- Job: carries one track roller of a 220 kg tracked field robot, overhung from the side of the hull.
- Datum: outer face of the track frame, an 8 mm steel plate with a 20.2 mm hole for this part.
- Behind the frame lies the hull's 3 mm wall with a 13.5 mm hole, reached from inside.
- The roller is 44 mm wide, its middle 72.5 mm from the datum. It turns on two 15 x 32 x 9 bearings, flush with its ends; their inner rings are 20.4 mm across outside.
- The roller must come off outward.
- Load: 2.2 kN radially at the roller's middle, which is half the robot's weight on one stone, doubled for shock.
- Mud and water; 400 a year.

A stepped round part with a concentric seat is a turning job, from C45 bar. A 20 mm spigot, 7 mm long, centres it in the frame and stays 1 mm short of the hull wall. A 34 mm collar bears on the frame's face, and an M12 thread in the spigot takes a screw from inside.

The load's moment at the frame is 2.2 × 72.5 = 160 N m. About the edge of the collar's face, 16.5 mm out because of its chamfer, that asks for 160 / 0.0165 = 9.7 kN of clamping, well within an M12.

The stem is 24 mm thick, then 20 mm just before the seat, so that it touches the inner ring only. The weakest section is the 15 mm seat at its shoulder: 2,200 × 22 N mm over 331 mm³ gives 146 MPa, which C45 carries. A circlip groove 0.2 mm beyond the roller holds both bearings, and the roller comes off outward once the ring is out.

CAD program (CadQuery, mm):

```python
"""Roller axle."""

import cadquery as cq

PITCH = {12: 1.75}
hull_half = 243
wheel_w = 107
wheel_x = 270
track_x = wheel_x + wheel_w / 2
frame_t = 8
frame_x = hull_half + frame_t
roller_w = 44
roller_spigot = 20
roller_collar = (34, 6)
roller_x = track_x - roller_w / 2
edge = 0.5


def taps(body, face, m, depth):
    """Blind threads, with the core hole running on past them."""
    body = body.faces(face).workplane().hole(m, depth)
    return body.faces(face).workplane().hole(round(m - PITCH[m], 1), depth + 2 * PITCH[m])


axle_groove = (14.3, roller_x + roller_w + 0.2 - frame_x, 1.1)  # DIN 471

seat, (collar, collar_l) = roller_x - frame_x, roller_collar
axle = (
    cq.Workplane("XY", origin=(0, 0, 1 - frame_t))
    .circle(roller_spigot / 2).extrude(frame_t - 1)
    .faces("<Z").edges().chamfer(edge)
    .faces(">Z").workplane().circle(collar / 2).extrude(collar_l)
    .edges(cq.selectors.RadiusNthSelector(-1)).chamfer(edge)
    .faces(">Z").workplane().circle(24 / 2).extrude(seat - 2.5 - collar_l)
    .faces(">Z").edges().chamfer(edge)
    .faces(">Z").workplane().circle(20 / 2).extrude(2.5)
    .faces(">Z").edges().chamfer(edge)
    .faces(">Z").workplane().circle(14.99 / 2).extrude(roller_w + 3.5)
    .faces(">Z").edges().chamfer(edge)
)

groove_d, groove_z, groove_w = axle_groove
groove = (
    cq.Workplane("XY", origin=(0, 0, groove_z))
    .circle(17 / 2).circle(groove_d / 2).extrude(groove_w)
)
axle = taps(axle.cut(groove), "<Z", 12, 28)

result = axle
```
